In a 37-pin D-sub plug at 24 V, this insulator steadies the pins and stops them being pulled forward when the plug is withdrawn. Taking the front shell's flange face as datum, it lies between that shell and a rear insulator whose face is 2.4 mm back, inside a D-shaped cavity of 56.42 x 9.36 mm with sides at 10 degrees; the front shell's opening is 55.42 x 8.36 mm, and its inner side flares into the flange on a 0.9 mm radius. The pins are 1.0 mm across, with collars 2.0 mm across and 0.8 mm long resting on the rear insulator, in rows of 19 and 18 at 2.77 mm pitch, 2.84 mm apart, and their places are set by that separately made insulator; 2,000 a year are wanted.

Thirty-seven holes in one small plate call for moulding, with every core pulling the same way. Glass-filled PBT in a flame-retardant grade insulates, keeps its size and bears the heat when the pins are soldered.

The rear insulator already places the pins, and the two mouldings shrink separately. Tight holes here would bind over the 50 mm row, so each is 1.2 mm for a 1.0 mm pin. A seat 2.2 mm across and 0.85 mm deep takes each collar from behind. That leaves 1.55 mm of plate ahead of the collar to stop the pin, and 0.57 mm between neighbouring seats.

The outline has 0.05 mm a side in the cavity. A cove round the front edge copies the shell's flare, so the plate beds on it and centres itself in the opening. One end is cut flat by 0.6 mm for the gate, which keeps the gate's stub off the metal.

CAD program (build123d, mm):

```python
"""Front insulator."""

from math import radians, tan
from build123d import *

CLOSE = 0.05
FLANGE, LOCK_PITCH, SHELL_T, SHELL_R = (69.3, 12.5), 63.5, 0.4, 0.5
FLANGE_EDGE, RIM_EDGE = 0.2, 0.1  # cut edges are brushed round: the flanges' on their open side, the nose's on both
NOSE, NOSE_L = (55.42, 8.36, 2.6, 10), 5.9  # inside: width, height, corner radius, slope
BACK_GROW = 0.5
PIN_D = 1.0
PIN_PITCH = 2.77
PIN_ROWS = 2.84
COLLAR_D = 2.0
COLLAR_L = 0.8
SPLIT_Z = -2.4
PIN_ROOM = 0.2  # round pins and collars in the front insulator: over 50 mm, the holes of two mouldings differ by up to 0.16
GATE_FLAT = Plane.YZ.offset(NOSE[0] / 2 + BACK_GROW - CLOSE - 0.6)  # on one end of each insulator: the gate's vestige stays clear of the shell
EYELET_D = 3.55
PINS = [((i - (n - 1) / 2) * PIN_PITCH, y) for n, y in ((19, PIN_ROWS / 2), (18, -PIN_ROWS / 2)) for i in range(n)]


def d_outline(width, height, radius, slope, grow=0.0):
    """The D shape of a connector's face, wide side up."""
    x, y = width / 2 - radius, height / 2 - radius
    lean = 2 * y * tan(radians(slope))
    with BuildSketch() as sketch:
        Polygon((x, y), (-x, y), (lean - x, -y), (x - lean, -y), align=None)
        offset(amount=radius + grow)
    return sketch.sketch


def top_edges(part):
    return part.edges().group_by(Axis.Z)[-1]


def drawn_form(outline, block, depth, t, r, grow, splay=None):
    """One side of a drawn shell: grow is 0 for its inside and t for its outside. The flange's outside is at z = 0; flaps, if any, splay from it."""
    with BuildPart() as form:
        with BuildSketch(Plane.XY.offset(grow - t)):
            Rectangle(block[0], block[1] - 2 * t + 2 * grow * tan(radians(45 - (splay or 0) / 2)))
        extrude(amount=-8, taper=-(splay or 0))
        if splay is not None:
            fillet(top_edges(form).filter_by(Axis.X), r + grow)
        with BuildSketch(Plane.XY.offset(grow - t)):
            add(d_outline(*outline[:4], outline[4] + grow))
        extrude(amount=depth)
        fillet(form.faces().filter_by(Plane.XY).sort_by(Axis.Z)[1].inner_wires()[0].edges(), r + t - grow)
        fillet(top_edges(form), r + grow)
    return form.part


def front_shell_form(grow):
    return drawn_form((*NOSE, 0), (90, 40), NOSE_L + 1.2, SHELL_T, SHELL_R, grow)


def flanged_shell(form, depth, window=None):
    with BuildPart() as shell:
        add(form(SHELL_T))
        add(form(0), mode=Mode.SUBTRACT)
        with BuildSketch(Plane.XY.offset(-SHELL_T)):
            RectangleRounded(*FLANGE, 1)
            with GridLocations(LOCK_PITCH, 0, 2, 1):
                Circle(EYELET_D / 2, mode=Mode.SUBTRACT)
            if window:
                add(window, mode=Mode.SUBTRACT)
        extrude(amount=depth + SHELL_T, mode=Mode.INTERSECT)
        fillet(shell.faces().filter_by(Plane.XY).sort_by(Axis.Z)[1].outer_wire().edges(), FLANGE_EDGE)
        if not window:
            fillet(top_edges(shell), RIM_EDGE)
    return shell.part


def make_front_shell():
    return flanged_shell(front_shell_form, NOSE_L)


with BuildPart() as insulator:
    with BuildSketch(Plane.XY.offset(SPLIT_Z)):
        add(d_outline(*NOSE, BACK_GROW - CLOSE))
        with Locations(PINS):
            Circle((PIN_D + PIN_ROOM) / 2, mode=Mode.SUBTRACT)
    extrude(amount=-SPLIT_Z)
    add(make_front_shell(), mode=Mode.SUBTRACT)  # a cove beds on the shell's bend and centres it in the nose
    with BuildSketch(Plane.XY.offset(SPLIT_Z)):  # seats of the collars
        with Locations(PINS):
            Circle((COLLAR_D + PIN_ROOM) / 2)
    extrude(amount=COLLAR_L + CLOSE, mode=Mode.SUBTRACT)
    split(bisect_by=GATE_FLAT, keep=Keep.BOTTOM)

result = insulator.part
```
